- Anchors the foot of a strut that steadies the mast of a portable lift. Two a lift, 3,000 a year.
- Stands on a rear arm of the base: steel tube 40 wide, 80 high, wall 4, with rounded edges that leave the middle 24 mm of its top flat.
- The strut's end is flattened to 4 mm thick and 38 wide. It has an 11 mm hole, 18 mm from its end.
- The hole's axis is level, square to the arm and 37 mm above its top. The strut's near face stands 8 mm to one side of the arm's centre line.
- The strut leans 29 degrees from upright, along the arm, and pulls with up to 6.8 kN.
- Used and stored outdoors.

The pull lies along the arm, so a flat plate set on edge along it takes the load in its stiff direction. It is laser cut from 6 mm S235, welded to the arm and powder coated with it.

It is 40 mm wide and 55 high, with an 11 mm hole for an M10 bolt, 18 mm below the top. The top corners are rounded to 10 mm. Placed against the strut's near face, it covers 2 to 8 mm from the arm's centre line and so stands on the flat of the tube.

The foot is the weakest section. Direct pull gives 25 MPa, the strut's lean 76, and the 5 mm between the middles of strut and lug another 124. That makes 225 MPa against 235, if the bolted strut doesn't steady the lug at all. This margin is thin, and gone at 1.5 times the load, so the proof load should include a look at this weld.

The model, in CadQuery:

```python
"""Strut lug. The origin is the hole's centre, on the face that meets the strut; y points up, z away from the strut."""

import cadquery as cq

CLEAR = {6: 6.6, 8: 9, 10: 11, 12: 13}  # clearance holes for bolts
THICK = 6
CROSS = 80
CROSS_Z = 128
DECK_Z = CROSS_Z + CROSS / 2
ARM_H = 80
REAR_CASTOR_L = 430
STRUT_FOOT = (REAR_CASTOR_L, 285)
LUG_W = 40
LUG_END = 18

lug = (
    cq.Workplane("XY", origin=(0, DECK_Z + ARM_H - STRUT_FOOT[1], 0))
    .box(LUG_W, STRUT_FOOT[1] + LUG_END - DECK_Z - ARM_H, THICK, centered=(True, False, False))
    .edges("|Z and >Y")
    .fillet(10)
    .faces(">Z")
    .workplane(origin=(0, 0, THICK))
    .hole(CLEAR[10])
)

result = lug
```
